Cover under the plastic latch body of a drive tray. It faces the bay's floor and carries the threads that hold the latch on.

Datum: bay floor, below the middle of the tray's front edge; y rearwards, z up.
- The tray is 33.75 mm wide, and this part mustn't stand out beyond it. The body's seat is at z = 0.5 and its sides are 32.4 mm apart.
- Two bought press-in M2 standoffs go at (±13.5, -4.2), in 3.2 mm holes.
- A loose 2 mm pivot pin stands at (-11, -18.3) and must rest on this part.
- A latch hook passes out on the left at y = -11.73 to -8.47, from z = 2.35 upwards, and mustn't touch.
- The body ends at y = -1.2. Its front is at y = -21.6, and its front left corner is cut off by 2.9 mm.

The screws pass on a 40 N pull at the front. Make 30,000 a year.

Threads and a thin floor under a plastic body call for sheet metal. The shield is a U of 0.5 mm galvanised DX51D from a progressive die. It is 33.5 mm wide outside, which leaves 0.05 mm to the body on each side and keeps it 0.125 mm inside the tray's width.

Sheet of 0.5 mm can't hold a useful M2 thread, so the standoffs are clinched into two 3.2 mm holes.

The floor runs forward to y = -20 on the right. On the left the front is cut back to y = -18.4, with a slant that follows the body's cut corner. The slant ends at x = -13.5, so the floor still covers the whole foot of the pivot pin.

The left side has a notch 4 mm wide, open at the top, from z = 2. The hook clears it by about 0.37 mm at each side and 0.35 mm below. The sides are 7.5 mm high in front and 5 mm behind y = -8.6.

The model, in CadQuery:

```python
"""Shield."""

import cadquery as cq

HALF = 33.75 / 2  # E1.S width
SHIELD_T = 0.5
SHIELD_R = 0.5
NUT_HOLE = 3.2
FLANGE_SCREWS = [(s * 13.5, -4.2) for s in (-1, 1)]
SHIELD_HALF, SHIELD_FRONT, SHIELD_STEP, SHIELD_H = 16.75, (-18.4, -20), -8.6, (7.5, 5)  # front: left, right
LATCH_REAR = -1.2
ROOM_X = 15.1
TRACK_Y = (-11.85, -8.35)
HOOK_Y = sum(TRACK_Y) / 2


def about(middle, size):
    return middle - size / 2, middle + size / 2


def block(x, y, z):
    """A box between three pairs of limits."""
    return cq.Workplane("XY", origin=(x[0], y[0], z[0])).box(
        x[1] - x[0], y[1] - y[0], z[1] - z[0], centered=False
    )


(left, right), rear, (high, low) = SHIELD_FRONT, LATCH_REAR, SHIELD_H
notch = about(HOOK_Y, 4)


def trough(half, web, r):
    """A block as long as the shield, with its two lower edges rounded."""
    return block((-half, half), (right, rear), (web, high)).edges("|Y and <Z").fillet(r)


# Sheet bent to a U
shield = trough(SHIELD_HALF, 0, SHIELD_R + SHIELD_T).cut(
    trough(SHIELD_HALF - SHIELD_T, SHIELD_T, SHIELD_R)
)
shield = shield.cut(block((-HALF, HALF), (SHIELD_STEP, rear), (low, high)))
shield = shield.edges("|X").filter(lambda e: e.Center().z > 2).fillet(0.4)

# The left side is shorter, and notched for the hook
corner = (
    cq.Workplane("XY")
    .polyline([(-HALF, left), (-ROOM_X, left), (left - right - ROOM_X, right), (-HALF, right)])
    .close()
    .extrude(high)
)
shield = shield.cut(corner).cut(block((-HALF, -ROOM_X), notch, (2, high)))

screws = cq.Workplane("XY").pushPoints(FLANGE_SCREWS).circle(NUT_HOLE / 2).extrude(low)
result = shield.cut(screws)
```
